- Half of the side wall of a drone's weather canopy. Two equal halves, one turned by 180 degrees, close the ring.
- Datum: the frame's top plane and centre, nose towards -y.
- Frame: aluminium, with M4 threads at x = ±508, y = -482 mm for this half.
- Air housings: two, on planes leaning in 31 degrees that meet the datum plane 585 mm from the centre, on the diagonals. Each has four M3 screws. From the diagonal, along towards the side and up the plane, they sit at (-189, 32), (-242, 98), (79, 167) and (117, 67) mm. Air must pass there.
- Top cover: laps inside from 210 mm height, and is glued there.
- Ribs: ABS, 1.5 mm thick and 22 mm deep, glued inside to stiffen the wall. Two run along each diagonal face, 50 and 145 mm up it, and two along the side, 70 and 170 mm up it.
- Propeller discs below, of 445 mm radius, centre on (±460, -1000) and (±1000, -460). The wall should not shade them.
- 12 m/s gusts, about 50 N; parts may warm by 40 K in the sun.
- 100 a year.

Flat faces let me avoid a mould. Two diagonal faces and one side are cut from a single sheet of 1.5 mm ABS and hot-bent round a 5 mm inside radius. A laminate would be stiffer, but at 100 a year the mould and hand work cost more.

The diagonal faces start at least 448 mm from the rotor axes, so they stay just outside the discs. A 9 mm rim stiffens the foot. Under each air housing, it widens into a tab that reaches the frame's screw. The rim reaches 5 mm over the two discs by the nose, and the tabs' corners up to 17 mm over all four. That shades at most about 1,000 of a disc's 622,000 mm², or 0.2%: a miss, but too small to change the part for.

ABS grows more than aluminium: over 700 mm from the centre and 40 K, by about 1.9 mm. The screw holes are therefore 9 mm for M4, with 2.5 mm free all round, under wide washers. Three 40 mm holes behind each housing pass air.

The wall ends at 224 mm, for a 14 mm lap with the top cover. At the seams, each half stops 0.35 mm short, for the weld. Paint follows welding.

The part in build123d (millimetres):

```python
"""Canopy skirt. The nose and the side towards +x, here called right, as seen from ahead; turned round, the tail and the other side. The pods are the air housings."""

import functools
import math
from collections import namedtuple
from build123d import *

CLEAR = {3: 3.4, 4: 4.5, 5: 5.5}  # clearance holes by thread
CROSSING = 460
CANOPY_BOLT = (48, 22)
CANOPY_FOOT = (0, 816, 586)
CANOPY_SHOULDER = (225, 622, 394)
CANOPY_R = 5
SKIRT_H = 224
CANOPY_WALL = 1.5
RIM_W, CANOPY_SEAM = 9, 0.35
HOLD_DOWN_HOLE = 9
RIM_TAB = [(-165, RIM_W), (-139, 93), (6, 162), (95, 93), (144, 93), (144, RIM_W)]  # under a pod: along the facet's foot, and out from it
LEAN = math.atan((CANOPY_FOOT[1] - CANOPY_SHOULDER[1]) / math.sqrt(2) / CANOPY_SHOULDER[0])
FACET_AT = CANOPY_FOOT[1] / math.sqrt(2) + (CANOPY_R + CANOPY_WALL) / math.cos(LEAN)
FACET = Rot(0, 0, 45) * Pos(0, -FACET_AT, 0) * Rot(90 - math.degrees(LEAN), 0, 0)  # front right: x along it, y up it, z out of it
POD_OUTLINE = [(-269, 115), (-136, -50), (142, -50), (137, 43), (76, 203), (-222, 203)]
POD_PROUD, POD_TOP = 79, 170
POD_T, POD_BEND_R, POD_SEAM = 1, 1.5, 0.8  # sheet, inside radius, and gap at its open corners
POD_LIP = [(87, 0), (-126, 0), (-126, 7), (6, 72), (87, 7)]  # along the pod's foot, and out from it
POD_TAB_W, POD_TAB_END, POD_NUT_AT, POD_NUT_HOLE = 17, 16, (14, 10), 4.2  # tabs for clinch nuts M3
VENT_HOLE = 9.5
AIR_HOLES, AIR_HOLE_D = [(-130, 100), (-60, 100), (10, 100)], 40  # from the pods to the electronics
TURN = Rot(0, 0, 180)
SIDES = (-1, 1)


def clamp_bolts(along, across):
    return [(x, s * across) for x in along for s in SIDES]


Panel = namedtuple("Panel", "plane corners parent angle setback span")
Sheet = namedtuple("Sheet", "thickness radius panels")


def inset(corners, amounts):
    """A polygon with each side moved in by its own amount."""
    ways = [(b - a).normalized() for a, b in zip(corners, corners[1:] + corners[:1])]
    return [corner + (ways[k] * amounts[k - 1] - ways[k - 1] * amounts[k]) / ways[k - 1].cross(ways[k]).Z for k, corner in enumerate(corners)]


def sheet(sharp, thickness, radius, seam):
    """sharp: for each panel its parent, the parent's side that it is bent from, its sharp corners, and its sides that end at a seam."""
    planes = {name: Plane(c[0], x_dir=c[1] - c[0], z_dir=(c[1] - c[0]).cross(c[2] - c[1])) for name, (_, _, c, _) in sharp.items()}
    angles = {name: math.atan2(planes[parent].z_dir.dot(planes[name].y_dir), planes[parent].z_dir.dot(planes[name].z_dir)) if parent else 0 for name, (parent, *_) in sharp.items()}
    setbacks = {name: (radius + thickness / 2) * math.tan(abs(angle) / 2) for name, angle in angles.items()}
    panels = {}
    for name, (parent, side, corners, seams) in sharp.items():
        amounts = {0: setbacks[name], **dict.fromkeys(seams, seam), **{at: setbacks[child] for child, (on, at, *_) in sharp.items() if on == name}}
        flat, span = inset([planes[name].to_local_coords(corner) for corner in corners], [amounts.get(k, 0) for k in range(len(corners))]), None
        if parent:
            root = [planes[name].to_local_coords(planes[parent].from_local_coords((2 * panels[parent].corners)[k])).X for k in (side + 1, side)]
            span = max(flat[0].X, root[0]), min(flat[1].X, root[1])
        panels[name] = Panel(planes[name], flat, parent, math.degrees(angles[name]), setbacks[name], span)
    return Sheet(thickness, radius, panels)


def hexagon(z, nose, side):
    return [(0, -nose, z), (side, side - nose, z), (side, nose - side, z), (0, nose, z), (-side, nose - side, z), (-side, side - nose, z)]


HOLD_DOWN = (CROSSING + CANOPY_BOLT[0], -CROSSING - CANOPY_BOLT[1])
HOLD_DOWNS = clamp_bolts((-HOLD_DOWN[0], HOLD_DOWN[0]), HOLD_DOWN[1])
FACETS = [(turn * facet, hand) for hand, facet in ((1, FACET), (-1, Rot(0, 0, -90) * FACET)) for turn in (Location(), TURN)]


def on_facets(points):
    """Those places behind each of the four pods."""
    return [facet * Pos(hand * u, w) for facet, hand in FACETS for u, w in points]


def skirt_ring(z):
    """The corners of the skirts at that height, from the nose anticlockwise."""
    out, flare = CANOPY_R + CANOPY_WALL / 2, (CANOPY_FOOT[2] - CANOPY_SHOULDER[2]) / CANOPY_SHOULDER[0]
    nose = CANOPY_FOOT[1] + math.sqrt(2) * (out / math.cos(LEAN) - z * math.tan(LEAN))
    return [Vector(corner) for corner in hexagon(z, nose, CANOPY_FOOT[2] + out * math.hypot(1, flare) - z * flare)]


@functools.cache
def skirt_sheet():
    foot, top = skirt_ring(CANOPY_WALL / 2), skirt_ring(SKIRT_H)
    sharp = {"right facet": (None, None, [foot[0], foot[1], top[1], top[0]], ()), "left facet": ("right facet", 3, [foot[0], top[0], top[5], foot[5]], [2]),
             "side": ("right facet", 1, [top[1], foot[1], foot[2], top[2]], [2])}
    for name, side, a, b, hand in (("right facet", 0, foot[0], foot[1], 1), ("left facet", 3, foot[5], foot[0], -1), ("side", 1, foot[1], foot[2], 0)):
        along = (b - a).normalized()
        out, middle = along.cross(Vector(0, 0, 1)), a - along * a.dot(along)
        tab = [middle + along * hand * u + out * reach for u, reach in RIM_TAB[::hand]] if hand else []
        sharp["rim of the " + name] = name, side, [b, a, a + out * RIM_W, *tab, b + out * RIM_W], ()
    return sheet(sharp, CANOPY_WALL, CANOPY_R, CANOPY_SEAM)


def skirt_holes(name):
    """Round holes of a panel: x, y, diameter."""
    plane = skirt_sheet().panels[name].plane
    holes = [(place.position, d) for points, d in ((pod_fixings(), CLEAR[3]), (AIR_HOLES, AIR_HOLE_D)) for place in on_facets(points)] + [(Vector(at), HOLD_DOWN_HOLE) for at in HOLD_DOWNS]
    local = [(plane.to_local_coords(at), d) for at, d in holes]
    return [(at.X, at.Y, d) for at, d in local if abs(at.Z) < CANOPY_WALL and at.Y > 0]


POD_FOOT = Rot(0, 0, 45) * Pos(0, -FACET_AT - POD_PROUD / math.cos(LEAN) + (CANOPY_WALL + POD_T / 2) * math.tan(LEAN), CANOPY_WALL + POD_T / 2)


def pod_edge(corner, toward=None, z=None):
    """Both ends of an edge that runs from the outer face to the canopy: at a corner of the outline, or where the side from there passes that height."""
    (u0, w0), ends = POD_OUTLINE[corner], []
    for out in (POD_PROUD, POD_T / 2):
        u, w = u0, w0
        if z:
            (u1, w1), w = POD_OUTLINE[toward], (z - out * math.sin(LEAN)) / math.cos(LEAN)
            u += (u1 - u0) * (w - w0) / (w1 - w0)
        ends.append((FACET * Pos(u, w, out)).position)
    return ends


@functools.cache
def pod_sheet():
    edges = [pod_edge(0), pod_edge(0, 1, POD_FOOT.position.Z), pod_edge(3, 2, POD_FOOT.position.Z), pod_edge(3), pod_edge(3, 4, POD_TOP), pod_edge(0, 5, POD_TOP)]
    sharp = {"face": (None, None, [outer for outer, _ in edges], ())}
    for side, name in ((0, "intake"), (2, "heel"), (3, "outlet"), (4, "top"), (5, "brow")):
        a, b = edges[side], edges[(side + 1) % 6]
        sharp[name] = "face", side, [b[0], a[0], a[1], b[1]], (1, 3)
    sharp["lip"] = "face", 1, [(POD_FOOT * Pos(along, -out)).position for along, out in POD_LIP], ()
    for name in ("intake", "outlet"):
        a, b = sharp[name][2][2:]
        along = (b - a).normalized()
        inward = Plane(FACET).z_dir.cross(along) * POD_TAB_W
        a, b = a + along * POD_TAB_END, b - along * POD_TAB_END
        sharp[name + " tab"] = name, 2, [b, a, a + inward, b + inward], ()
    return sheet(sharp, POD_T, POD_BEND_R, POD_SEAM)


def pod_holes(name):
    """Round holes of a panel: x, y, diameter."""
    panel = pod_sheet().panels[name]
    if name == "lip":
        at = panel.plane.to_local_coords(Vector(*HOLD_DOWN))
        return [(at.X, at.Y, HOLD_DOWN_HOLE)]
    return [(x, POD_NUT_AT[1], POD_NUT_HOLE) for x in (panel.span[0] + POD_NUT_AT[0], panel.span[1] - POD_NUT_AT[0])] if name.endswith("tab") else []


def pod_fixings():
    """Where its four screws pass the canopy's facet."""
    places = [pod_sheet().panels[name].plane.from_local_coords((x, y, 0)) for name in ("intake tab", "outlet tab") for x, y, _ in pod_holes(name)]
    return [tuple(Plane(FACET).to_local_coords(place))[:2] for place in places]


layout = skirt_sheet()
holes = skirt_holes
cells = lambda name: []
cutouts = lambda name: []

with BuildPart() as piece:
    for name, panel in layout.panels.items():
        with BuildSketch(panel.plane):
            Polygon(*[(corner.X, corner.Y) for corner in panel.corners], align=None)
            if cells(name):
                with Locations(*cells(name)):
                    RegularPolygon(VENT_HOLE / 2, 6, major_radius=False, rotation=30, mode=Mode.SUBTRACT)
            for x, y, d in holes(name):
                with Locations((x, y)):
                    Circle(d / 2, mode=Mode.SUBTRACT)
            for x, y, *sizes in cutouts(name):
                with Locations((x, y)):
                    RectangleRounded(*sizes, mode=Mode.SUBTRACT)
        extrude(amount=layout.thickness / 2, both=True)
        if panel.parent:
            up, root = math.copysign(1, panel.angle), panel.plane.location * Pos(panel.span[0], panel.setback)
            with BuildSketch(Plane(root * Rot(90, 0, 0))):
                Rectangle(panel.span[1] - panel.span[0], layout.thickness, align=(Align.MIN, Align.CENTER))
            centre = root * Pos(0, 0, up * (layout.radius + layout.thickness / 2))
            revolve(axis=Axis(centre.position, panel.plane.x_dir * -up), revolution_arc=abs(panel.angle))

result = piece.part
```
